A dummy exhaust outlet is wanted for the engine cover of a 1/14 scale dumper. It stands on a sheet panel 0.91 mm thick, in a 5.2 mm hole, which is the datum. The outlet should curve over like a real rain-shedding stack and look hollow, but no water may get through it into the electronics below.

The front edge of the tipping bed's canopy passes 30 mm above the panel, 10 mm behind the hole, and the cab's wall is 24 mm in front of it. Which way the outlet faces is settled when it is fitted. There is no load beyond a knock from a hand. Outdoor use, 200 a year.

A short bent pipe with a closed foot is awkward to bend or machine at this size, and printing in resin makes it in one piece.

The pipe is 8.5 mm across. It rises straight for 9 mm, then bends through 75° on a 7 mm radius, so the mouth looks almost sideways. The top comes to 20 mm above the panel, 10 mm under the canopy's edge.

Only the bend is hollow, with a 6.3 mm bore and 1.1 mm walls. The upright part is solid, which keeps rain out of the cover and gives strength against a knock.

A 5 mm peg, as long as the panel is thick, centres it in the hole. Being round, it can be turned to any direction before the glue sets.

The part in CadQuery (millimetres):

```python
"""Exhaust."""

import cadquery as cq

T09 = 0.91
PEG_D = 5

peg = cq.Workplane("XY").workplane(offset=-T09).circle(PEG_D / 2).extrude(T09)
pipe = cq.Workplane("XY").circle(8.5 / 2).extrude(9)
bend = (
    cq.Workplane("XY", origin=(0, 0, 9))
    .circle(8.5 / 2)
    .circle(6.3 / 2)
    .revolve(75, (7, 0, 0), (7, 1, 0))
)

result = pipe.union(peg).union(bend)
```
